A tubular socket holds a drone's plug-in arm. Rotor thrust of 143 N acts 492 mm outboard of the joint's outer face, which is the datum; distances below run inward from it.

- Arm: a 67.9 mm spigot reaches 33.5 mm deep, and its flange stops at 5.5 mm. A collar with M74 × 1.5 thread needs 12 mm of thread from there.
- Connector plate: rests at 37 mm, facing outward.
- Frame plate: 10 mm thick, bored 71 mm, outer face at 115 mm. Its three 4 mm radial pins, at the top and 10° either side of the bottom, set the arm's rotation at 120 mm.
- Clocking pins, 4 × 10 mm: top at 32 mm, for the arm; bottom at 36 mm, for the connector plate.
- On the two side arms the leads leave downward at 102 mm, through a grommet in a 16 mm hole. On the two rear arms they leave by the open inner end, and the same hole is a drain.
- A 76 mm hole in the hull surrounds it at 17 mm.

Rain reaches the outer end. Four per aircraft make 400 a year.

All the fits here are round and share one axis, so the socket is turned from 6061-T6 and then cross-drilled. One axis for bore, thread and seat keeps the arm straight.

The bore is 68 mm for the spigot and steps down to 66.4 mm at 37 mm, which gives the connector plate its ledge. Outside, a 70.9 mm seat enters the frame plate up to a 74 mm shoulder, with 0.05 mm all round for glue.

Between these the wall is only 1.2 mm. The weakest place is the lead hole, on the underside where bending is greatest: 143 N × 594 mm = 85 N·m gives about 25 MPa on the remaining section, and about three times that at the hole's edge.

A thicker band, 74 mm across, gives the two clocking pins 3 mm of wall to press into. Their holes are 3.98 mm. The frame's pins get 4.05 mm holes, so they slip through the socket and grip in the plate.

The part in FreeCAD (millimetres):

```python
"""Long socket. z runs outward along the arm from the joint's outer face, so places inward of it are negative; y is up."""

import FreeCAD as App
import Part
from FreeCAD import Vector

MOTOR_CIRCLE_R = 825
ARM_L = 492  # collar face to motor axis
COLLAR_CIRCLE_R = MOTOR_CIRCLE_R - ARM_L
COLLAR_LIP = 2.5
COLLAR_THREAD = 74
LEAD_IN = 0.5
FLANGE_T = 3
SOCKET_FACE = -COLLAR_LIP - FLANGE_T
SOCKET_BORE, SOCKET_NECK_BORE, SOCKET_WALL, SOCKET_THREAD_L, SOCKET_RING_T, SOCKET_GROMMET_AT = 68, 66.4, 1.2, 12, 2, -102
SOCKET_WAIST, SOCKET_NECK = SOCKET_BORE + 2 * SOCKET_WALL, SOCKET_NECK_BORE + 2 * SOCKET_WALL
SEAT_D = 71
BOND_GAP = 0.05
KEY_L = 10
KEY_PRESS_D = 3.98
KEY_SLIP_D = 4.05
KEYS = ((90, -32), (270, -36))
LOCK_BEARINGS = (90, 260, 280)
PLUG_PLATE_AT = -37
ROOT_R = 208
ROOT_T = 10
ROOT_RING_D = 82
BLOCK_FACE = -28
BLOCK_T = 12
BIG_GROMMET = (16, 12, 21, 2)


def bore(places, d, depth, above=0):
    """Holes that run down from each place, cut from the open part."""
    hole = Part.makeCylinder(d / 2, depth + above, Vector(0, 0, -depth))
    return [hole.transformed(place.toMatrix()) for place in places]


def radial(bearing, radius, z):
    """A place on a round about z, looking outward."""
    turn = App.Placement(Vector(0, 0, 0), App.Rotation(Vector(0, 0, 1), bearing))
    return turn * App.Placement(Vector(radius, 0, z), App.Rotation(Vector(0, 1, 0), 90))


LONG_SEAT = (ROOT_R + ROOT_T - COLLAR_CIRCLE_R, ROOT_T)
KEY_BAND = (BLOCK_FACE, BLOCK_FACE - BLOCK_T)  # outer and inner end of the thick band that holds the clocking pins
SOCKET_KEYS = [radial(bearing, COLLAR_THREAD / 2, at) for bearing, at in KEYS]
SOCKET_LOCKS = [radial(bearing, ROOT_RING_D / 2, LONG_SEAT[0] - ROOT_T / 2) for bearing in LOCK_BEARINGS]
LEAD_HOLE = radial(270, SOCKET_NECK / 2, SOCKET_GROMMET_AT)  # a side arm's leads leave here; in a rear socket it is a drain
LONG_HOLES = [(SOCKET_KEYS, KEY_PRESS_D), (SOCKET_LOCKS, KEY_SLIP_D), ([LEAD_HOLE], BIG_GROMMET[0])]


def socket(shoulder_at, seat_l, holes):
    inner, thread, waist, seat, end = SOCKET_BORE / 2, COLLAR_THREAD / 2, SOCKET_WAIST / 2, SEAT_D / 2 - BOND_GAP, shoulder_at - seat_l
    (near, far), ring_at = KEY_BAND, shoulder_at + SOCKET_RING_T
    neck = [(SOCKET_NECK / 2, ring_at), (SOCKET_NECK / 2, far), (thread, far), (thread, near), (waist, near)]
    profile = [(inner + LEAD_IN, SOCKET_FACE), (inner, SOCKET_FACE - 1), (inner, PLUG_PLATE_AT), (SOCKET_NECK_BORE / 2, PLUG_PLATE_AT), (SOCKET_NECK_BORE / 2, end),
               (seat - LEAD_IN, end), (seat, end + LEAD_IN), (seat, shoulder_at), (thread, shoulder_at), (thread, ring_at), *neck,
               (waist, SOCKET_FACE - SOCKET_THREAD_L), (thread, SOCKET_FACE - SOCKET_THREAD_L), (thread, SOCKET_FACE - 1), (thread - 1, SOCKET_FACE)]
    points = [Vector(r, 0, z) for r, z in profile]
    tube = Part.Face(Part.makePolygon(points + points[:1])).revolve(Vector(0, 0, 0), Vector(0, 0, 1), 360)
    for places, d in holes:
        for hole in bore(places, d, KEY_L, 1):
            tube = tube.cut(hole)
    return tube


result = socket(*LONG_SEAT, LONG_HOLES)
Part.show(result)
```
